Across each end of an electric chassis runs a beam that backs up the sheet cover and its rubber contact edge, and takes the push when the vehicle drives against a wall: 2.4 kN at peak torque. It sits on top of two rails, 40 mm wide and centred 210 mm to each side of the middle, and its outer face lies against the cover. Four M6 cap screws, put in from the vehicle's side, hold cover and edge at 255 and 305 mm to each side, 18 mm above the rails; the edge's lead passes at the same height, 160 mm to one side, in a grommet for a 14 mm hole. Two hundred a year, used outdoors.

A push at one end, 120 mm outside its rail, bends the beam by 2,400 × 120 = 288 Nm, more than the 252 Nm from one in the middle. Square tube of 40 x 40 x 2 mm in S355 sees about 80 MPa from that at the rail. The highest stress is at the lead's hole, 50 mm further in: 288 × 370 / 420 = 254 Nm still act there, and the hole takes 14 mm out of both upright walls, which makes about 100 MPa, against a yield strength of 355 MPa. It also gives a flat face for the cover and a flat underside to weld to the rails.

It is 660 mm long, so 25 mm of tube remains outside the last screws.

The screws must be driven from behind, through a closed section. The outer wall therefore has 6.6 mm clearance holes, and the wall behind them has 13 mm ones, through which the 10 mm screw heads pass. The heads then clamp a single 2 mm wall, and the tube isn't squeezed. The lead's 14 mm hole goes through both walls.

The tube is sawn and drilled. Its ends stay open, so their edges are broken by 0.3 mm for the hands that reach in there.

The model, in FreeCAD:

```python
"""Bumper beam. The origin is the tube's middle, 20 mm above the rails, and -y faces the cover.
TRAY_Z, the top of the rails, and EDGE_Z are heights above the ground."""

import FreeCAD as App
import Part
from FreeCAD import Vector

X = Vector(1, 0, 0)
Y = Vector(0, 1, 0)
Z = Vector(0, 0, 1)
BOTH = (-1, 1)
CLEAR = {3: 3.4, 4: 4.5, 5: 5.5, 6: 6.6, 8: 9, 10: 10.5, 12: 12.5}  # clearance holes by thread
EDGE_BREAK = 0.3  # brushed on the cut edges of pieces that a hand meets and that are too large for the tumbler
TUB_BOTTOM = 235
PLATE = 2
RAIL = 40
TRAY_Z = TUB_BOTTOM + RAIL
BUMPER_BEAM_X, BUMPER_SCREW_X, BUMPER_ACCESS_D = 330, (255, 305), 13
EDGE_Z = 293
EDGE_LEAD_X = -160
EDGE_LEAD_D = 14


def pegs(d, points, way, long):
    """Cylinders that start at the points and run along way."""
    return [Part.makeCylinder(d / 2, long, Vector(*p), way) for p in points]


def holes(piece, d, points, way, deep):
    return piece.cut(pegs(d, points, way, deep))


def rounded_bar(wide, high, radius, x0, x1):
    """Bar along x with rounded long edges."""
    bar = Part.makeBox(x1 - x0, wide, high, Vector(x0, -wide / 2, -high / 2))
    return bar.makeFillet(radius, [e for e in bar.Edges if e.BoundBox.XLength > (x1 - x0) / 2])


def box_tube(wide, high, wall, x0, x1):
    """Rectangular tube along x."""
    outside = rounded_bar(wide, high, wall + 1, x0, x1)
    inside = rounded_bar(wide - 2 * wall, high - 2 * wall, 1, x0, x1)
    return outside.cut(inside)


def break_edges(piece, broken, axis=Z):
    """Chamfers the cut edges on both faces of a plate, or on both ends of a tube."""
    if not broken:
        return piece
    faces = [f for f in piece.Faces
             if isinstance(f.Surface, Part.Plane) and abs(f.normalAt(0, 0).dot(axis)) > 0.999]
    return piece.makeChamfer(broken, [e for f in faces for e in f.Edges])


beam = box_tube(RAIL, RAIL, PLATE, -BUMPER_BEAM_X, BUMPER_BEAM_X)
for d, wall in ((CLEAR[6], -1), (BUMPER_ACCESS_D, 1)):
    beam = holes(beam, d, [(side * x, wall * RAIL / 2, EDGE_Z - TRAY_Z - RAIL / 2) for side in BOTH for x in BUMPER_SCREW_X], Y * -wall, PLATE)
beam = holes(beam, EDGE_LEAD_D, [(EDGE_LEAD_X, -RAIL / 2, EDGE_Z - TRAY_Z - RAIL / 2)], Y, RAIL)
beam = break_edges(beam, EDGE_BREAK, X)

result = beam
Part.show(result)
```
